Grippers are bolted to this last piece of a handling robot, which must offer them a face to ISO 9409-1-80-6-M8: 100 mm outside, a 50 mm centring bore, six M8 threads on an 80 mm circle at 30° and every 60° after, and an 8 mm dowel hole on the same circle at 0°. Behind it is a reducer's output, 98 mm across, with a 50 mm pilot 5 mm long and twelve M6 threads, 12 mm deep, on a 65 mm circle at 15° and every 30° after. It passes on up to 600 N m of torque and an 88 kg load centred 250 mm ahead, and 1,000 are made a year.

Both sides centre on 50 mm, so a single bore right through serves them. At 12 mm thick, the reducer's pilot fills 5 mm of it and leaves 7 mm for the gripper's.

The thickness also gives the M8 threads 12 mm, one and a half diameters, in steel. I choose C45, because grippers are changed often and an aluminium thread would wear.

The twelve M6 screws must carry the torque by friction: 600 N m / 32.5 mm / 12 = 1.5 kN each, or about 10 kN of clamping at a friction of 0.15. High-strength M6 screws give that. Their heads sit in 10.5 mm counterbores 6.5 mm deep, so they stay 0.5 mm under the tool face.

Each counterbore stands 15° from the nearest of the standard's holes, with 2.8 mm of steel left between. The disc is turned, then drilled, tapped and reamed, lightly tumbled, and oiled, since paint would spoil the faces.

CAD program (OpenSCAD, mm):

```openscad
// Tool flange.

$fn = 192;
eps = 0.01;

WRIST = 175;
LEAD = 0.5;
T_SEAT = 146;
T_REDUCER_FACE = 17;
OUTPUT_CIRCLE = 65;
FLANGE_THICK = WRIST - T_SEAT - T_REDUCER_FACE;

// ISO 9409-1-80-6-M8
FLANGE_BORE = 50;
FLANGE_OUTSIDE = 100;
FLANGE_CHAMFER = 1;
TOOL_CIRCLE = 80;

module ring(circle, count, start = 0)
    for (k = [0 : count - 1])
        rotate([0, 0, start + 360 * k / count])
            translate([circle / 2, 0, 0])
                children();

module through_hole(diameter)
    translate([0, 0, -1])
        cylinder(d = diameter, h = FLANGE_THICK + 2);

module flange_body() {
    inner = FLANGE_BORE / 2;
    outer = FLANGE_OUTSIDE / 2;
    rotate_extrude()
        polygon([
            [inner + LEAD, 0],
            [outer - LEAD, 0],
            [outer, LEAD],
            [outer, FLANGE_THICK - FLANGE_CHAMFER],
            [outer - FLANGE_CHAMFER, FLANGE_THICK],
            [inner + LEAD, FLANGE_THICK],
            [inner, FLANGE_THICK - LEAD],
            [inner, LEAD]
        ]);
}

difference() {
    flange_body();

    // screw holes and counterbores
    ring(OUTPUT_CIRCLE, 12, 15) {
        through_hole(6.6);
        translate([0, 0, 5.5])
            cylinder(d = 10.5, h = FLANGE_THICK - 5.5 + eps);
    }

    // tool threads
    ring(TOOL_CIRCLE, 6, 30)
        through_hole(8);

    // tool dowel hole
    translate([TOOL_CIRCLE / 2, 0, 0])
        through_hole(8);
}
```
